- Carries the magnet of an angle encoder on the end of a motor shaft.
- Shaft end: steel, 6 mm across and 6 long, with a flat 2 mm from the axis. Behind it is a shoulder 8 mm across, the datum.
- Magnet: a disc 8 × 2.5, magnetised across its diameter. Its outer face must lie 10 mm from the shoulder, 1 mm short of the sensor.
- Steel close behind the magnet would weaken and bend its field.
- For the first 1.7 mm it turns inside a fixed bore 13.4 across.
- The angle is set once, and must hold through starts and stops at up to 3,000 rpm.
- Must come off again for bearing repairs.
- 3,000 a year.

The magnet must run true and stay clear of steel, so the hub is turned from 6061 aluminium, which is not magnetic. Shaft bore and magnet seat are cut in one chucking and share one axis.

It is 10 mm long. The magnet is bonded into a seat 8.04 across and 2.5 deep, flush with the end. The shaft ends at 6 mm and the seat's floor lies at 7.5, so 1.5 mm separates steel and magnet.

An outside of 12 mm leaves 0.7 mm all round in the fixed bore. It also gives 3 mm of wall for an M3 set screw, 4 mm from the shoulder and so clear of that bore. The screw bears on the shaft's flat, and removable thread lock keeps it tight: it can't creep round, and it lets go for repairs.

The part in CadQuery (millimetres):

```python
"""Encoder hub. Holds the magnet true to the shaft, and clear of its steel."""

import cadquery as cq

MOUTH = 0.3  # chamfer at the mouths of shaft bore and magnet seat
GLUE_GAP = 0.04
TAIL_D = 6
HUB_L = 10
HUB_D = 12
HUB_SCREW_AT = 4
TARGET_D = 8
TARGET_T = 2.5

HUB_BORE, TARGET_BORE = TAIL_D + 0.02, TARGET_D + GLUE_GAP

bore, seat, r = HUB_BORE / 2, TARGET_BORE / 2, HUB_D / 2
hub = (
    cq.Workplane("XZ")
    .polyline([
        (bore + MOUTH, 0), (r, 0), (r, HUB_L - 0.4), (r - 0.4, HUB_L),
        (seat + MOUTH, HUB_L), (seat, HUB_L - MOUTH), (seat, HUB_L - TARGET_T),
        (bore, HUB_L - TARGET_T), (bore, MOUTH),
    ])
    .close()
    .revolve(360, (0, 0, 0), (0, 1, 0))
)
screw_hole = cq.Workplane("YZ", origin=(r, 0, HUB_SCREW_AT)).circle(3 / 2).extrude(-(r - 1))

result = hub.cut(screw_hole)
```
